Four 48.5 mm propellers on a 32 g toy quadcopter must stay clear of walls and people met sideways at 1.5 m/s, with 2.5 mm or more between blades and guard. Taking the craft's centre at floor level as datum, the motor axes stand at x, y = ±29.5 mm, and the outer 2 mm of the blades sweep z = 33.7 to 35.7. Each motor pod, 4.8 mm in radius, has a ledge at z = 20.6 with two pins, 1.6 in diameter and 2.2 high, 7.05 outward of the motor axis along one side of the craft and 2.15 inward along the other. Barbs on the pins face away from each other, stand out 0.32 and begin 0.82 above the ledge; between the pins the pod has a 5.6 mm wide opening on its outer face. The guard must come off again for replacement, upward, once the propellers have been levered off the motor shafts they are pressed on, and everything fits within 140 x 140 x 45 mm. We need 200,000 a year.

Full rings of 29.8 mm outer radius would overlap, as the motors stand 59 mm apart, and their inner sides would guard against nothing. So I join four lobes of that radius into one band, open toward the middle. The band is 1.2 mm thick at its foot, 1.0 at its top, and runs from z = 33.2 to 35.7, level with the blade tips. It clears them by at least 4.1 mm, the struts by 3.2.

Two struts a lobe, 1.6 x 2 mm, run level under the propeller and then sweep up at 55°. Tabs at their ends stand 2 mm outside the band, so a flat wall loads the struts first.

The pins' barbs point apart, so the eyes must spread. A curved yoke 1 mm thick joins each pair and acts as the spring, bowing into the pod's opening. The bores are oblong, 2.05 x 1.7 mm, and the barb catches 0.3 mm. I estimate 5 N and 1.6 % strain for one eye, twice that strain for both at once. That asks for a tough, elastic plastic, so I injection mould it in PA6.

The part in FreeCAD (millimetres):

```python
"""Guard."""

import math
import FreeCAD as App
import Part
from FreeCAD import Vector

ORIGIN, Z = Vector(0, 0, 0), Vector(0, 0, 1)
MOTOR_XY = 29.5
ARM_ANGLES = (225, 135, 45, 315)
LEDGE_Z = 20.6
EYE_OUT, EYE_IN, EYE_D = 6.9, 2, 4.2
EYE_ANGLE = 45 + math.degrees(math.atan2(EYE_IN, EYE_OUT))
EYE_BORE, EYE_LIP_H, EYE_SEAT_W = (2.05, 1.7), 0.8, 0.4  # an oblong bore, so that the eye can slide outward over the barb
HOOK_SLOPE = 50
LOBE_R, WAIST, WAIST_R = 29.2, 44.4, 3.5
BAND_Z, BAND_H, BAND_T, BAND_T_TOP = 33.2, 2.5, 1.2, 1
FIN_L, FIN_L_TOP, FIN_H, FIN_T_TOP = 9, 6.8, 2.2, 0.8
FLANGE_L, FLANGE_L_TIP, FLANGE_OUT, FLANGE_T = 9.4, 7, 2.6, 1.1
STRUT_W, STRUT_H, STRUT_LEVEL, STRUT_BEND_R, STRUT_ANGLE = 1.6, 2, 13.8, 13, 55
YOKE_H, YOKE_R_IN, YOKE_R_OUT = 2.2, 5, 6
STRUT_Z = LEDGE_Z + YOKE_H / 2
FLARE_W, FLARE_L = 7, 4.6
STRUT_PAD_AT, STRUT_PAD_D, BAND_PAD_D = 16.5, 1.5, 2.2


def line(a, b):
    return Part.LineSegment(a, b).toShape()


def arc(a, b, c):
    return Part.Arc(a, b, c).toShape()


def polygon_face(points):
    return Part.Face(Part.makePolygon(points + points[:1]))


def guard_outline(z, grow):
    waist, fillet_r = WAIST + grow, WAIST_R - grow
    lobe = Vector(MOTOR_XY, MOTOR_XY, z)
    # centre of the fillet between the waist and the lobe
    y = WAIST + WAIST_R
    x = MOTOR_XY - math.sqrt((LOBE_R + WAIST_R) ** 2 - (y - MOTOR_XY) ** 2)
    centre = Vector(x, y, z)
    to_lobe = (lobe - centre).normalize()
    a = Vector(x, waist, z)
    b = centre + (to_lobe + Vector(0, -1, 0)).normalize() * fillet_r
    c = centre + to_lobe * fillet_r
    far = lobe + Vector(1, 1, 0).normalize() * (LOBE_R + grow)
    a2, b2, c2 = [Vector(p.y, p.x, p.z) for p in (a, b, c)]
    quarter = [line(Vector(-x, waist, z), a), arc(a, b, c), arc(c, far, c2), arc(c2, b2, a2)]
    return Part.Wire([e.rotated(ORIGIN, Z, -90 * i) for i in range(4) for e in quarter])


def strut_points():
    """A strut's centre line, out from the motor's axis and up: start, knee, middle and end of the bend, tip."""
    on_bend = lambda a: Vector(STRUT_LEVEL + STRUT_BEND_R * math.sin(math.radians(a)), -EYE_IN, STRUT_Z + STRUT_BEND_R * (1 - math.cos(math.radians(a))))
    end, tip_z = on_bend(STRUT_ANGLE), BAND_Z + 1.3
    tip = Vector(end.x + (tip_z - end.z) / math.tan(math.radians(STRUT_ANGLE)), -EYE_IN, tip_z)
    return [Vector(EYE_OUT + 1.1, -EYE_IN, STRUT_Z), on_bend(0), on_bend(STRUT_ANGLE / 2), end, tip]


def strut_section(start):
    """The strut's rounded rectangle, upright at its start."""
    w, h, r = STRUT_W / 2, STRUT_H / 2, 0.75
    k = r * (1 - math.sqrt(0.5))
    at = lambda y, z: start + Vector(0, y, z)
    return Part.Wire([
        line(at(r - w, -h), at(w - r, -h)),
        arc(at(w - r, -h), at(w - k, k - h), at(w, r - h)),
        line(at(w, r - h), at(w, h - r)),
        arc(at(w, h - r), at(w - k, h - k), at(w - r, h)),
        line(at(w - r, h), at(r - w, h)),
        arc(at(r - w, h), at(k - w, h - k), at(-w, h - r)),
        line(at(-w, h - r), at(-w, r - h)),
        arc(at(-w, r - h), at(k - w, k - h), at(r - w, -h)),
    ])


def strut():
    """A strut along X from a motor's axis, with the tab at its end."""
    start, knee, middle, end, tip = strut_points()
    path = Part.Wire([line(start, knee), arc(knee, middle, end), line(end, tip)])
    spoke = path.makePipeShell([strut_section(start)], True, False)

    rise = Vector(math.cos(math.radians(STRUT_ANGLE)), 0, math.sin(math.radians(STRUT_ANGLE)))
    normal = Vector(0, 1, 0).cross(rise)
    at = lambda x, y: tip + Vector(0, x, 0) + rise * y - normal * 0.5
    # middle of the hollow flare, of radius 4.5
    run = FLARE_W / 2 - 0.5
    chord = math.hypot(run, FLARE_L)
    sagitta = 4.5 - math.sqrt(4.5 ** 2 - (chord / 2) ** 2)
    mid_x = 0.5 + run / 2 - sagitta * FLARE_L / chord
    mid_y = -1.3 - FLARE_L / 2 + sagitta * run / chord
    tab = Part.Face(Part.Wire([
        line(at(-FLARE_W / 2, -1.3), at(-FLARE_W / 2, -0.5)),
        line(at(-FLARE_W / 2, -0.5), at(FLARE_W / 2, -0.5)),
        line(at(FLARE_W / 2, -0.5), at(FLARE_W / 2, -1.3)),
        arc(at(FLARE_W / 2, -1.3), at(mid_x, mid_y), at(0.5, -1.3 - FLARE_L)),
        line(at(0.5, -1.3 - FLARE_L), at(-0.5, -1.3 - FLARE_L)),
        arc(at(-0.5, -1.3 - FLARE_L), at(-mid_x, mid_y), at(-FLARE_W / 2, -1.3)),
    ])).extrude(normal)

    # ejector pad
    pad = Part.makeCylinder(STRUT_PAD_D / 2, 1.4, Vector(STRUT_PAD_AT, -EYE_IN, STRUT_Z + 0.3))

    # level flange
    flange = polygon_face([Vector(x, y - EYE_IN, BAND_Z) for x, y in (
        (LOBE_R - 0.4, -FLANGE_L / 2),
        (LOBE_R + FLANGE_OUT, -FLANGE_L_TIP / 2),
        (LOBE_R + FLANGE_OUT, FLANGE_L_TIP / 2),
        (LOBE_R - 0.4, FLANGE_L / 2),
    )]).extrude(Vector(0, 0, FLANGE_T))

    # upright fin
    fin_z = BAND_Z + BAND_H
    fin = polygon_face([Vector(LOBE_R - 2, y - EYE_IN, fin_z + z) for y, z in (
        (-FIN_L / 2, 0), (FIN_L / 2, 0), (FIN_L_TOP / 2, FIN_H), (-FIN_L_TOP / 2, FIN_H),
    )]).extrude(Vector(4, 0, 0))
    fin = fin.makeFillet(0.6, [e for e in fin.Edges if e.CenterOfMass.z > fin_z + FIN_H - 0.01 and abs(e.Length - 4) < 0.01])
    outside = Part.makeCone(LOBE_R + BAND_T_TOP / 2 - 0.01, LOBE_R + FIN_T_TOP / 2, FIN_H + 0.1, Vector(0, 0, fin_z))
    inside = Part.makeCone(LOBE_R - BAND_T_TOP / 2 + 0.01, LOBE_R - FIN_T_TOP / 2, FIN_H + 0.1, Vector(0, 0, fin_z))
    fin = fin.common(outside.rotated(ORIGIN, Z, 180)).cut(inside.rotated(ORIGIN, Z, 180))

    return spoke.multiFuse([tab, pad, flange, fin]).removeSplitter()


def slot(length, width, z):
    r = width / 2
    x = length / 2 - r
    return Part.Wire([
        line(Vector(-x, -r, z), Vector(x, -r, z)),
        arc(Vector(x, -r, z), Vector(x + r, 0, z), Vector(x, r, z)),
        line(Vector(x, r, z), Vector(-x, r, z)),
        arc(Vector(-x, r, z), Vector(-x - r, 0, z), Vector(-x, -r, z)),
    ])


def eye_bore():
    """Lead-in, lip, the barb's seat and the mouth of an eye; it is long across the arm, the way the yoke springs."""
    seat = EYE_LIP_H + EYE_SEAT_W * math.tan(math.radians(HOOK_SLOPE))
    levels = ((0, 0.15), (0.3, 0), (EYE_LIP_H, 0), (seat, EYE_SEAT_W), (YOKE_H, EYE_SEAT_W + 0.02))
    return Part.makeLoft([slot(EYE_BORE[0] + 2 * grow, EYE_BORE[1] + 2 * grow, z) for z, grow in levels], True, True)


def lobe_fittings():
    """What stands in one lobe, about its motor's axis: two struts, and the yoke with its eyes.
    The yoke is a bow spring: 5 N open it by the 0.33 that one barb asks, at 1.6 % strain (3.2 % for both at once), and it closes under the barbs."""
    eyes = [Vector(EYE_OUT, -EYE_IN, LEDGE_Z), Vector(-EYE_IN, EYE_OUT, LEDGE_Z)]
    spoke = strut()
    base = Vector(0, 0, LEDGE_Z)
    yoke = Part.makeCylinder(YOKE_R_OUT, YOKE_H, base, Z, 2 * EYE_ANGLE).rotated(ORIGIN, Z, 45 - EYE_ANGLE)
    yoke = yoke.multiFuse([Part.makeCylinder(EYE_D / 2, YOKE_H, eye) for eye in eyes])
    yoke = yoke.cut(Part.makeCylinder(YOKE_R_IN, YOKE_H, base)).removeSplitter()
    lobe = yoke.multiFuse([spoke, spoke.mirror(ORIGIN, Vector(1, -1, 0))]).removeSplitter()
    bore = eye_bore().rotated(ORIGIN, Z, -45)
    for eye in eyes:
        lobe = lobe.cut(bore.translated(eye))
    # ejector pad
    pad = Part.makeCylinder(BAND_PAD_D / 2, BAND_H + 0.1, Vector(LOBE_R + 0.3, 0, BAND_Z)).rotated(ORIGIN, Z, 45)
    return lobe.fuse(pad).removeSplitter()


outer = Part.makeLoft([guard_outline(BAND_Z, BAND_T / 2), guard_outline(BAND_Z + BAND_H, BAND_T_TOP / 2)], True, True)
inner = Part.makeLoft([guard_outline(BAND_Z, -BAND_T / 2), guard_outline(BAND_Z + BAND_H, -BAND_T_TOP / 2)], True, True)
guard = outer.cut(inner)
fittings = lobe_fittings().translated(Vector(MOTOR_XY, MOTOR_XY, 0))
guard = guard.multiFuse([fittings.rotated(ORIGIN, Z, a - 45) for a in ARM_ANGLES])

result = guard.removeSplitter()
Part.show(result)
```
